Body of a small pneumatic gripper, 1,500 a year, with little money for tooling and no metal over 1% copper. Datum: centre of the base, z toward the jaws, x across them.
- A 40 mm piston travels 7.5 mm up from a stop at z 23, at up to 8 bar.
- Its cover seals in 41 mm. The 42 mm flange ends at z 67.5, under a 1.75 mm bore ring.
- Jaws, 16.9 mm thick over their bushes, turn on 6 × 40 mm pins along y at x ±21, z 91.
- A crosshead 23.94 mm wide and 42.8 long in y slides between z 83 and 99, pushing up to 740 N sideways.
- Robot: M6 screws along y at x ±16.5, z 17.5; M8 into the base at x ±16.5; 12 mm centring sleeves at each.
- Two G1/8 ports on −x; a T-slot 8 switch in each narrow side.
- From z 71.5 up, a band and a cap sit flush outside. The cap's 14 mm hooks catch front and back at z 74.5.

The switch slots run the full height, so I put them in an extruded section with the curved sides. A die is cheap beside a casting tool, and 6061 meets the copper limit. The rest is milled from sawn lengths.

At 59 × 50 mm the section leaves 4.5 mm between cylinder and switch slot, and 2.25 at the ring's groove. The bores step from 40 to 41 to 42 mm with lead-ins, so each seal slides in without scraping. The coat in the cylinder is honed after hard anodising.

Four shoulders rise to z 97. Between them a 17 mm gap gives the jaws 0.1 mm of side play, and a 24 mm guide across it gives the crosshead 0.06. Above z 71.5 the body steps in for band and cap, with a groove front and back for the hooks.

The lower port lies under the cylinder's floor, so a blind riser leads its air up. Small drillings join the ports to the riser and the cylinder.

The model, in FreeCAD:

```python
"""Housing."""

import math
import FreeCAD as App
import Part
from FreeCAD import Vector

WIDTH = 59
THICK = 50  # a 40 bore, its ring groove and a wall
SIDE_R = 155  # bulge of the narrow faces
CORNER_R = 1.2
LEDGE_Z = 71.5  # the band stands here
BREAK = 0.4  # broken edge round the base
LEAD = 0.3  # lead-in of seats and reamed holes
MOUNT_X, MOUNT_Z, MOUNT_D = 33 / 2, 17.5, 6.6
SEAT_D, SEAT_DEEP = 12, 2.6
BASE_THREAD, BASE_CORE, BASE_TAPPED = 8, 6.8, 13.5  # two M8 in the base, drilled into the cross holes
PORT_Y = -16  # far enough forward for the whole thread to pass beside the cylinder
OPEN_PORT_Z, CLOSE_PORT_Z = 9, 55
PORT_SPOT_D, PORT_FACE_X = 16, -27.8
PORT_THREAD = 9.728
PORT_CORE = 8.8
PORT_TAPPED, PORT_DEEP = 8.8, 10.2  # the full thread and a bottoming tap's lead of 1.5 pitches, then as much again for chips
RISER_X, RISER_Y, RISER_D, RISER_Z = -8.7, -13, 7, 7  # blind, from the bore's floor down to the lower port's restrictor
JETS = [(1.3, -11.8, RISER_Y, OPEN_PORT_Z), (1.2, -13.4, -14.7, 58.3)]  # restrictors that set the jaws' speed: size, x drilled to, y, z
TSLOT_NECK, TSLOT_W, TSLOT_LIP, TSLOT_DEEP, TSLOT_R = 5.2, 6.4, 1.7, 5, 0.4
BORE, FLOOR_Z = 40, 23
COVER_BORE, COVER_STEP_Z = 41, 57.5  # the cover seals here, and the upper restrictor comes in under it
MOUTH_BORE, MOUTH_STEP_Z = 42, 65
BORE_LEAD, BORE_LEAD_ANGLE = 0.4, 30  # at the top of each bore
COVER_Z = 59.5
COVER_H = 8
RING_GROOVE, RING_SLOT = 44.5, 1.85  # groove for DIN 472 42 x 1.75
RING_T = 1.75
RING_Z = COVER_Z + COVER_H  # spring and air hold the cover up against the ring
RING_GROOVE_Z = RING_Z + RING_T - RING_SLOT
COLLAR_INSET, COLLAR_FLAT_INSET, COLLAR_Z = 1.9, 2.5, 76.3
SHOULDER_INSET, SHOULDER_FLAT_INSET, SHOULDER_Z, SHOULDER_R, SHOULDER_CHAMFER = 2.3, 3.3, 97, 3, 2
GAP_Z, JAW_GAP, GUIDE_W, SLOT_LEAD = 80, 17, 24, 0.5  # the jaws' gap, and across it the crosshead's guide
CATCH_L, CATCH_W, CATCH_DEEP = 18, 3, 0.6  # grooves for the cap's hooks, front and back
PIVOT_X = 21
PIVOT_Z = 91
PIVOT_D = 6
PIN_PRESS = 0.015
DRILL_POINT = 140
SIDES = (-1, 1)


def tan(angle):
    return math.tan(math.radians(angle))


def point_length(d):
    return d / 2 / tan(DRILL_POINT / 2)


def turned(*points):
    """A round piece about Z, from (radius, height) corners."""
    corners = [Vector(r, 0, z) for r, z in points]
    half = Part.Face(Part.makePolygon(corners + corners[:1]))
    return half.revolve(Vector(0, 0, 0), Vector(0, 0, 1), 360)


def drilling(mouth, outward, *steps, lead=LEAD, point=False):
    """A hole from its mouth inward, in steps of (diameter, depth), with a lead-in at its mouth."""
    first, last = steps[0], steps[-1]
    corners = [(0, 0), (first[0] / 2 + lead, 0), (first[0] / 2, -lead)] if lead else [(0, 0), (first[0] / 2, 0)]
    for (d, depth), following in zip(steps, [*steps[1:], None]):
        corners += [(d / 2, -depth)] + ([(following[0] / 2, -depth)] if following else [])
    hole = turned(*corners, (0, -last[1] - point * point_length(last[0])))
    place = App.Placement(mouth, App.Rotation(Vector(0, 0, 1), outward))
    return hole.transformed(place.toMatrix())


def mounting_hole(x):
    """A hole right through from front to back, with a sleeve seat at both ends."""
    face, seat = THICK / 2, THICK / 2 - SEAT_DEEP
    end = [
        (SEAT_D / 2 + LEAD, face),
        (SEAT_D / 2, face - LEAD),
        (SEAT_D / 2, seat),
        (MOUNT_D / 2 + LEAD / 2, seat),
        (MOUNT_D / 2, seat - LEAD / 2),
    ]
    hole = turned((0, face), *end, *[(r, -h) for r, h in end[::-1]], (0, -face))
    place = App.Placement(Vector(x, 0, MOUNT_Z), App.Rotation(Vector(1, 1, 1), -120))
    return hole.transformed(place.toMatrix())


def open_slot(across, along, width, floor, top, reach):
    """A slot that is open at the top, with a lead-in on both flanks."""
    half = width / 2
    flank = [(half, floor), (half, top - SLOT_LEAD), (half + SLOT_LEAD, top)]
    corners = [across * x + Vector(0, 0, z) - along * reach for x, z in flank + [(-x, z) for x, z in flank[::-1]]]
    return Part.Face(Part.makePolygon(corners + corners[:1])).extrude(along * (2 * reach))


def outline(inset=0, corner=CORNER_R, flat_inset=None):
    """The body in plan: flat front and back, bulged narrow faces."""
    flat_y = THICK / 2 - (flat_inset or inset)
    side_r = SIDE_R - inset
    center_x = WIDTH / 2 - SIDE_R
    # the corner's arc touches the flat at (corner_x, flat_y) and the bulge at (side_x, side_y)
    angle = math.asin((flat_y - corner) / (side_r - corner))
    corner_x = center_x + (side_r - corner) * math.cos(angle)
    side_x, side_y = center_x + side_r * math.cos(angle), side_r * math.sin(angle)
    middle = (angle + math.pi / 2) / 2
    mid_x, mid_y = corner_x + corner * math.cos(middle), flat_y - corner + corner * math.sin(middle)
    curves = []
    for s in SIDES:
        curves += [
            Part.LineSegment(Vector(s * corner_x, s * flat_y, 0), Vector(-s * corner_x, s * flat_y, 0)),
            Part.Arc(Vector(-s * corner_x, s * flat_y, 0), Vector(-s * mid_x, s * mid_y, 0), Vector(-s * side_x, s * side_y, 0)),
            Part.Arc(Vector(-s * side_x, s * side_y, 0), Vector(-s * (center_x + side_r), 0, 0), Vector(-s * side_x, -s * side_y, 0)),
            Part.Arc(Vector(-s * side_x, -s * side_y, 0), Vector(-s * mid_x, -s * mid_y, 0), Vector(-s * corner_x, -s * flat_y, 0)),
        ]
    return Part.Face(Part.Wire([c.toShape() for c in curves]))


def tslot(side):
    """The T-slot of one narrow face, over the full height."""
    length = TSLOT_DEEP - TSLOT_LIP
    x = side * (WIDTH - TSLOT_LIP - TSLOT_DEEP) / 2 - length / 2
    head = Part.makeBox(length, TSLOT_W, SHOULDER_Z, Vector(x, -TSLOT_W / 2, 0))
    head = head.makeFillet(TSLOT_R, [e for e in head.Edges if abs(e.Length - SHOULDER_Z) < 0.01])
    neck = Part.makeBox(2 * TSLOT_DEEP, TSLOT_NECK, SHOULDER_Z, Vector(side * WIDTH / 2 - TSLOT_DEEP, -TSLOT_NECK / 2, 0))
    return head.fuse(neck).removeSplitter()


def catch(side):
    """Groove for a hook of the cap."""
    y = side * THICK / 2
    x = (CATCH_L - CATCH_W) / 2
    low, mid, high = LEDGE_Z, LEDGE_Z + CATCH_W / 2, LEDGE_Z + CATCH_W
    curves = [
        Part.LineSegment(Vector(-x, y, low), Vector(x, y, low)),
        Part.Arc(Vector(x, y, low), Vector(CATCH_L / 2, y, mid), Vector(x, y, high)),
        Part.LineSegment(Vector(x, y, high), Vector(-x, y, high)),
        Part.Arc(Vector(-x, y, high), Vector(-CATCH_L / 2, y, mid), Vector(-x, y, low)),
    ]
    groove = Part.Face(Part.Wire([c.toShape() for c in curves]))
    return groove.extrude(Vector(0, -side * (COLLAR_FLAT_INSET + CATCH_DEEP), 0))


body = outline().extrude(Vector(0, 0, LEDGE_Z))
body = body.makeChamfer(BREAK, [e for e in body.Edges if e.CenterOfMass.z < 0.01])
body = body.makeChamfer(LEAD, [e for e in body.Edges if e.CenterOfMass.z > LEDGE_Z - 0.01])
collar = outline(COLLAR_INSET, SHOULDER_R, COLLAR_FLAT_INSET).extrude(Vector(0, 0, COLLAR_Z))
shoulder = outline(SHOULDER_INSET, SHOULDER_R, SHOULDER_FLAT_INSET).extrude(Vector(0, 0, SHOULDER_Z))
shoulder = shoulder.makeChamfer(SHOULDER_CHAMFER, [e for e in shoulder.Edges if e.CenterOfMass.z > SHOULDER_Z - 0.01])
housing = body.fuse(collar).removeSplitter().fuse(shoulder).removeSplitter()
for side in SIDES:
    housing = housing.cut(tslot(side))

# cylinder, cover's seat, mouth and ring groove
for d, floor, top in ((BORE, FLOOR_Z, COVER_STEP_Z), (COVER_BORE, COVER_STEP_Z, MOUTH_STEP_Z), (MOUTH_BORE, MOUTH_STEP_Z, SHOULDER_Z)):
    housing = housing.cut(turned((0, floor), (d / 2, floor), (d / 2, top - BORE_LEAD / tan(BORE_LEAD_ANGLE)), (d / 2 + BORE_LEAD, top), (0, top)))
housing = housing.cut(Part.makeCylinder(RING_GROOVE / 2, RING_SLOT, Vector(0, 0, RING_GROOVE_Z)))

# gap for the jaws, and the crosshead's guide across it
housing = housing.cut(open_slot(Vector(0, 1, 0), Vector(1, 0, 0), JAW_GAP, GAP_Z, SHOULDER_Z, WIDTH))
housing = housing.cut(open_slot(Vector(1, 0, 0), Vector(0, 1, 0), GUIDE_W, COLLAR_Z, SHOULDER_Z, THICK))
housing = housing.removeSplitter()

# front and back: pivots, mounting holes, grooves for the cap
for face in SIDES:
    for side in SIDES:
        pivot = Vector(side * PIVOT_X, face * (THICK / 2 - SHOULDER_FLAT_INSET), PIVOT_Z)
        housing = housing.cut(drilling(pivot, Vector(0, face, 0), (PIVOT_D - PIN_PRESS, THICK / 2)))
    housing = housing.cut(catch(face))
for side in SIDES:
    housing = housing.cut(mounting_hole(side * MOUNT_X))
housing = housing.removeSplitter()

# base: threads with sleeve seats
for side in SIDES:
    seat = Vector(side * MOUNT_X, 0, 0)
    thread = drilling(seat, Vector(0, 0, -1), (SEAT_D, SEAT_DEEP), (BASE_THREAD, BASE_TAPPED), (BASE_CORE, MOUNT_Z), point=True)
    housing = housing.cut(thread.rotated(seat, Vector(0, 0, 1), 45))

# riser, and the ports with their restrictors
housing = housing.cut(drilling(Vector(RISER_X, RISER_Y, FLOOR_Z), Vector(0, 0, 1), (RISER_D, FLOOR_Z - RISER_Z), lead=0, point=True))
outward = Vector(-1, 0, 0)
for port_z, (jet_d, jet_end, jet_y, jet_z) in zip((OPEN_PORT_Z, CLOSE_PORT_Z), JETS):
    port = Vector(PORT_FACE_X, PORT_Y, port_z)
    housing = housing.cut(Part.makeCylinder(PORT_SPOT_D / 2, WIDTH / 2, port, outward))
    housing = housing.cut(drilling(port, outward, (PORT_THREAD, PORT_TAPPED), (PORT_CORE, PORT_DEEP)))
    housing = housing.cut(drilling(Vector(PORT_FACE_X, jet_y, jet_z), outward, (jet_d, jet_end - PORT_FACE_X), lead=0))

result = housing.removeSplitter()
Part.show(result)
```
